Rain and mud must stay off the rear deck of a cargo drone. Design the cover that closes it.

Measure x across from the middle, y aft and z up from the deck, in mm. The deck narrows from x ±204 at y 447 to ±113 at y 587, and the cover may overhang its slanted sides by 20. A power socket stands through the cover at y 496: its flange on the deck is 138 × 62 and 10 high, the body above it 104 × 54, and the guard over its contacts ends 38 above the deck. Two aerials screw down through it at x ±150, y 474 with M12 studs. Two posts tapped M4 stand at x ±98, y 488. Posts and aerial seats all end 18 above the deck.

Rotor blades sweep past close to its sides, so stay below 70. The cover carries no load beyond wind, hands and the aerials' clamping, but it sits in the sun for years. Volume is 20,000 a year.

Sun and rain point to ASA, moulded with a 2 mm wall.

The main hood is 20 mm high, so its underside lands on the posts and aerial seats at 18 mm, and the screws and aerials clamp solid material. Its sides slope 16°, which sheds water and frees the mould easily. A ridge 42 mm high and two humps 54 mm high stand toward the rear, below the blades' limit.

The socket gets a window of 142 × 66 mm at deck level, which the draft narrows to about 141 × 65 mm at the top, 1.6 mm clear of the flange in plan. A raised rim about 5 mm high surrounds it, so water running over the cover goes round the opening. Rain that falls into an open window would still run off the flange onto the deck, so a lid stands over the rim. The lid is a piece of its own, asked of its designer, and without it the cover does not keep the deck dry. It is to be an ASA moulding, 148 × 72 mm inside at its foot with a 2 mm wall, which leaves 0.6 mm of play round the rim and nearly 2 mm to the humps. Its top is 42 mm above the deck, so its underside clears the guard by 2 mm. Its two ears, 2 mm thick with 4.5 mm holes at x ±98, y 488, are held under the M4 screws; these are 10 mm long and reach 6 mm into the posts. With both screws out the lid lifts off the socket, while the aerials still hold the cover. The aerial holes are 13 mm for the M12 studs, and the screw holes 4.5 mm. All openings lie in the direction of draw, so they are moulded and nothing is drilled. Six small ribs run down the front.

The part in build123d (millimetres):

```python
"""Rear cover."""

import math
from functools import cache
from build123d import *

CLEAR = {3: 3.4, 4: 4.5, 5: 5.5, 6: 6.6, 8: 9}  # ISO 273, medium
WALL = 2
BAR_Y = (480, 512)
SOCKET_Y = sum(BAR_Y) / 2
ANTENNA = (150, 474)
REAR_COVER_H, REAR_COVER_SCREW, SOCKET_WINDOW = 20, (98, 488), (71, 33)
UP = (0, 0, 1)
SIDES = (1, -1)
FLIP = Rot(180, 0, 0)
CUT = Mode.SUBTRACT
FOOTED = (Align.CENTER, Align.CENTER, Align.MIN)


def tan(degrees):
    return math.tan(math.radians(degrees))


def level(z, down=False):
    """A sketch plane at height z; one that looks down is turned about x."""
    return Pos(0, 0, z) * FLIP if down else Pos(0, 0, z)


def rect(x0, x1, y0, y1):
    return [(x0, y0), (x1, y0), (x1, y1), (x0, y1)]


def paired(spot):
    return [(side * spot[0], spot[1]) for side in SIDES]


def both_sides(half):
    return half + [(-x, y) for x, y in reversed(half)]


def anticlockwise(points):
    return points if sum(a[0] * b[1] - b[0] * a[1] for a, b in zip(points, points[1:] + points[:1])) > 0 else points[::-1]


def inset(points, by):
    """The polygon with each side moved inward; by is a distance, or a function that gives it for a side."""
    corners, out = [Vector(*p) for p in anticlockwise(points)], []
    for before, here, after in zip(corners[-1:] + corners, corners, corners[1:] + corners[:1]):
        (a, p), (b, q) = ((Vector(UP).cross(side.normalized()), by(side) if callable(by) else by) for side in (here - before, after - here))
        cos = a.dot(b)
        out.append(tuple(here + (a * (p - q * cos) + b * (q - p * cos)) / (1 - cos**2))[:2])
    return out


def outline(points, r=0):
    with BuildSketch() as sketch:
        Polygon(*anticlockwise(points), align=None)
        if r:
            fillet(sketch.vertices(), r)
    return sketch.face()


def pad(face, height, at=Pos(), taper=0, both=False, mode=Mode.ADD):
    """An extrusion that narrows away from its sketch plane by the draft."""
    with BuildPart() as solid:
        extrude(face, height)
        if taper:
            draft(solid.faces().filter_by(Plane.XY, reverse=True), Plane.XY, taper)
        if both:
            mirror(about=Plane.XY)
    add(at * solid.part, mode=mode)


def posts(spots, d, height, at=Pos(), draft=0, mode=Mode.ADD):
    """Round bosses, or the holes of core pins, of diameter d at the sketch plane."""
    with Locations(*[at * Pos(*spot) for spot in spots]):
        if draft:
            Cone(d / 2, d / 2 - height * tan(draft), height, align=FOOTED, mode=mode)
        else:
            Cylinder(d / 2, height, align=FOOTED, mode=mode)


REAR_COVER_PLAN = both_sides([(202, 447), (180, 506), (116, 587)])
WINDOW_PLAN = both_sides([(SOCKET_WINDOW[0], SOCKET_Y - side * SOCKET_WINDOW[1]) for side in SIDES])


def rear_cover_body(wall):
    """A low hood with a ridge behind the battery socket and two humps; with a wall, the room inside."""
    with BuildPart() as body:
        for plan, high, draft in ((REAR_COVER_PLAN, REAR_COVER_H, 16), (both_sides([(128, 532), (104, 582)]), 42, 13),
                                  *[([(side * x, y) for x, y in ((74, 520), (152, 520), (112, 579), (74, 579))], 54, 11) for side in SIDES]):
            pad(outline(inset(plan, wall), 14 - wall), high - wall, taper=draft)
    return body.part


@cache
def rear_cover_skin():
    with BuildPart() as cover:
        add(rear_cover_body(0))
        pad(outline(inset(WINDOW_PLAN, -2.4), 9), 6, level(REAR_COVER_H - 1), 2)  # a rim turns water away from the socket
        for x in (88, 112, 136):  # ribs down the front
            for side in SIDES:
                pad(outline(rect(side * x - 1.1, side * x + 1.1, 447.6, 454)), REAR_COVER_H - 2, taper=1)
    return cover.part


with BuildPart() as cover:
    add(rear_cover_skin())
    add(rear_cover_body(WALL), mode=CUT)
    pad(outline(WINDOW_PLAN, 7), REAR_COVER_H + 6, taper=1, mode=CUT)
    posts(paired(ANTENNA), 13, 4, level(REAR_COVER_H - 3), 1, CUT)
    posts(paired(REAR_COVER_SCREW), CLEAR[4], 4, level(REAR_COVER_H - 3), 1, CUT)

result = cover.part
```
